First segment of a prosthetic finger, between knuckle and middle joint; 600 a year.

Datum: knuckle axis; x to the middle joint, y to the palm (mm).

- Joint pins: 3 diameter, at x = 0 and x = 38. Each is 13.85 long under a 5 head, is pressed into one side, and takes a 5 screw head at the other.
- Knuckle bracket: 10.6 wide, between the pin's ends. Two pins pressed into it, 2 and 2.5 in diameter and centred 5.6 and 5.7 from the axis, must not work out sideways.
- Outer segment: 10.6 wide, with a ball-shaped back of radius 7 about its joint; it bends from 14 to 108 degrees.
- A rod 2 thick passes lengthwise through the middle plane and swings as the finger bends.
- Drive pin: 2.5 diameter at (5.5, -1.5), pushed with 1,200 N if forced open.
- Hanging load: 59 N on the palm side at x = 19.
- The next finger is 20 away. Sweat and knocks.

What is asked for is a thin curved channel with a fork at each end. Milling it from solid would remove nearly everything, so I cast it in 316 stainless, which also stands sweat. Forks, side flats and pin holes are then machined.

The flats are 13.8 mm apart to suit the pins, and the forks are 10.9 mm wide inside. That leaves 0.15 mm beside each neighbour and cheeks of 1.45 mm. With the finger forced open, the drive pin bears on each cheek with 600 N. The chamfer at the mouth of its hole leaves 1.25 mm of one cheek, which so takes 600 / (2.5 × 1.25) = 192 MPa, only just under this steel's yield point of about 200 MPa.

The channel is open to the palm, so the rod can swing, and has a 1.6 mm back. At the middle joint a spherical hollow of radius 7.35 mm clears the outer segment's ball. At the knuckle the cheeks swell to a radius of 4.7 mm. They so lap over the ends of the bracket's two pins and shut them in.

CAD program (build123d, mm):

```python
"""Long link."""

import functools
import math
from bisect import bisect
from collections import namedtuple
from itertools import accumulate
from build123d import *

LINK_WIDTH = 13.8
LONG_LINK = 38
CUTTER_R, FORK_R = 1.5, 2
FORK_WIDTH = 10.9
PIN_D = 3
LOAD_PIN_D = 2.5
DOG_R = 5.7
DOG_ANGLE = -15
CHEEK_R, LINK_WALL, LINK_PAD_Y, BALL_R = 4.3, 1.6, 7.5, 7
EYE_R, EYE_AT = 4.7, (-0.2, 0.5)  # at the knuckle the cheeks lap over the ends of the knuckle bracket's two pins, and shut them in


def polar(radius, angle):
    return radius * math.cos(math.radians(angle)), radius * math.sin(math.radians(angle))


def outline(y0, y1, z0, z1, back, palm, mid, count):
    """Evenly spaced points (y, z) round a superellipse, from the middle of its palm side."""
    fine = []
    for k in range(721):
        c, s = polar(1, k / 2)
        power, high = (2 / palm, y1 - mid) if c > 0 else (2 / back, y0 - mid)
        fine.append((mid + high * abs(c) ** power, (z0 + z1) / 2 + (z1 - z0) / 2 * math.copysign(abs(s) ** power, s)))
    run = [0, *accumulate(math.dist(a, b) for a, b in zip(fine, fine[1:]))]
    spots = [(bisect(run, s := run[-1] * k / count) - 1, s) for k in range(count)]
    return [tuple(a + (b - a) * (s - run[i]) / (run[i + 1] - run[i]) for a, b in zip(fine[i], fine[i + 1])) for i, s in spots]


def inset(points, wall):
    ways = [(b[0] - a[0], b[1] - a[1]) for a, b in zip(points[-1:] + points[:-1], points[1:] + points[:1])]
    return [(y - wall * dz / math.hypot(dy, dz), z + wall * dy / math.hypot(dy, dz)) for (y, z), (dy, dz) in zip(points, ways)]


def hoop(points):
    """A closed spline through the points, in two halves."""
    p, half = [Vector(q) for q in points] * 2, len(points) // 2
    way = lambda k: ((p[k + 1] - p[k - 1]) * 8 - (p[k + 2] - p[k - 2])) / 12
    return Wire([Edge.make_spline(p[k:k + half + 1], [way(k), way(k + half)], parameters=list(range(half + 1)), scale=False) for k in (0, half)])


def row_at(rows, x):
    """The row at x, on curves that pass through the given rows and never overshoot them."""
    flat = [(*r[:5], *r[5], r[6]) for r in rows]
    rates = [[(v - u) / (b[0] - a[0]) for u, v in zip(a, b)] for a, b in zip(flat, flat[1:])]
    slopes = [rates[0], *([2 * p * q / (p + q) if p * q > 0 else 0 for p, q in zip(a, b)] for a, b in zip(rates, rates[1:])), rates[-1]]
    k = min(max(bisect([r[0] for r in flat], x) - 1, 0), len(flat) - 2)
    h = flat[k + 1][0] - flat[k][0]
    t = (x - flat[k][0]) / h
    return [(1 + 2 * t) * (1 - t) ** 2 * a + t * (1 - t) ** 2 * h * p + t * t * (3 - 2 * t) * b + t * t * (t - 1) * h * q
            for a, b, p, q in zip(flat[k], flat[k + 1], slopes[k], slopes[k + 1])]


def body(rows, wall=0, step=4, count=24, dome=0, droop=0, relief=None):
    """A smooth solid along X through the rows, less a wall. dome closes its far end; relief shapes its back."""
    steps = round((rows[-1][0] - rows[0][0]) / step)
    cuts = [row_at(rows, rows[0][0] + (rows[-1][0] - rows[0][0]) * k / steps) for k in range(steps + 1)]
    hoops = []
    for x, *sizes in cuts:
        points = [(y + (relief(x, y, z) if relief else 0), z) for y, z in outline(*sizes, count)]
        hoops.append([(x, y, z) for y, z in inset(points, wall)])
    x, _, _, z0, z1, _, _, mid = cuts[-1]
    last, centre = hoops[-1], (z0 + z1) / 2
    for angle in (18, 36, 52, 66, 77, 85) if dome else ():
        size, ahead = polar(1, angle)
        ahead *= dome - wall
        hoops.append([(x + ahead, mid + droop * ahead + (y - mid) * size, centre + (z - centre) * size) for _, y, z in last])
    return Solid.make_loft([hoop(h) for h in hoops])


def link_rows(length):
    """A first link from the knuckle axis: x, y of its back, half width outside and inside."""
    return [(-6, -13.5, 7.1, 5.1), (9, -13.5, 7.2, 5.1), (14, -11.8, 6.8, 5), (length - 11, -9.4, 6.4, 4.7), (length - 2, -8, 7.1, 4.7), (length + 6, -8, 7.1, 4.7)]


@functools.cache
def link_body(length):
    return body([(x, y, LINK_PAD_Y, -w, w, (2.6, 3), 0) for x, y, w, _ in link_rows(length)], step=3)


@functools.cache
def link_channel(length):
    return body([(x, y + LINK_WALL, 14, -w, w, (2.6, 8), 0) for x, y, _, w in link_rows(length)], step=3, count=40)


CUT, KEEP = Mode.SUBTRACT, Mode.INTERSECT
COARSE = {2: 0.4, 3: 0.5}
Drilled = namedtuple("Drilled", "at along d depth kind mouth blind pitch", defaults=("drill", 0, False, 0))
PLAN = Plane.XZ  # a sketch in (x, z); its normal points to the back of the hand, but along_y extrudes toward the palm


def rounded(corners):
    """A face through the corners (u, v) or (u, v, radius)."""
    face = Face(Wire.make_polygon([c[:2] for c in corners]))
    for u, v, radius in (c for c in corners if len(c) == 3):
        face = face.fillet_2d(radius, [face.vertices().sort_by_distance((u, v, 0))[0]])
    return face if face.normal_at().Z > 0 else -face


def oblong(u0, u1, v0, v1, radius=0):
    return rounded([(u, v, radius)[:3 if radius else 2] for u, v in ((u0, v0), (u1, v0), (u1, v1), (u0, v1))])


def along_y(face, y0, y1, mode=Mode.ADD):
    return extrude(PLAN.offset(-y0) * face, amount=y1 - y0, dir=(0, 1, 0), mode=mode)


def peg(at, along, d, length):
    return Solid.make_cylinder(d / 2, length, Plane(at, z_dir=along))


def block(x0, x1, y0, y1, z0, z1):
    return Solid.make_box(x1 - x0, y1 - y0, z1 - z0, Plane((x0, y0, z0)))


def cut_holes(holes):
    for h in holes:
        add(peg(h.at, h.along, h.d, h.depth), mode=CUT)
        if h.kind == "tap" and h.blind:
            add(peg(h.at, h.along, h.d - COARSE[h.d], h.depth + 2 * COARSE[h.d]), mode=CUT)
        if h.mouth:
            add(Solid.make_cone(h.mouth / 2, h.d / 4, h.mouth / 2 - h.d / 4, Plane(h.at, z_dir=h.along)), mode=CUT)


def link_profile(length):
    with BuildSketch() as side:
        with Locations((length / 2, 0)):
            SlotCenterToCenter(length, 2 * CHEEK_R)
        with Locations(EYE_AT):
            Circle(EYE_R)
        add(rounded([(2, 0), (2, -CHEEK_R), (9, -CHEEK_R, 2.5), (10.8, -15), (length - 5.3, -15), (length - 3.5, -CHEEK_R, 1.5), (length - 1, -CHEEK_R), (length - 1, 0)]))
    return side.sketch


def fork_pockets(length, stock=0):
    """Between the cheeks, seen from the palm: at the knuckle and at the middle joint."""
    half = FORK_WIDTH / 2 - stock
    return [oblong(-9, 9.8, -half, half, FORK_R), oblong(length - 6.4, length + 9, -half, half, CUTTER_R)]


def link_holes(length):
    return [Drilled((x, y, LINK_WIDTH / 2), (0, 0, -1), d, LINK_WIDTH, "ream", d + 0.4) for x, y, d in ((0, 0, PIN_D), (length, 0, PIN_D), (*polar(DOG_R, DOG_ANGLE), LOAD_PIN_D))]


def link_outside(length):
    with BuildPart() as outside:
        add(link_body(length))
        extrude(link_profile(length), amount=LINK_WIDTH, both=True, mode=KEEP)
    return outside.part


def link_rooms(length, stock=0):
    """The channel for the rod, the two forks, and the hollow in which the outer segment's ball turns."""
    half = FORK_WIDTH / 2 - max(stock, 0.05)
    ball = Pos(length, 0) * (Solid.make_sphere(BALL_R + 0.35) & block(-9, 9, -9, 0, -half, half))
    return [link_channel(length), ball, *(along_y(pocket, -CHEEK_R - 0.1, 12, Mode.PRIVATE) for pocket in fork_pockets(length, stock))]


length = LONG_LINK

outside, rooms = link_outside(length), link_rooms(length)
with BuildPart() as link:
    add(outside)
    for room in rooms:
        add(room, mode=CUT)
    Box(4 * length, 40, LINK_WIDTH, mode=KEEP)  # flats under the pin heads
    cut_holes(link_holes(length))

result = link.part
```
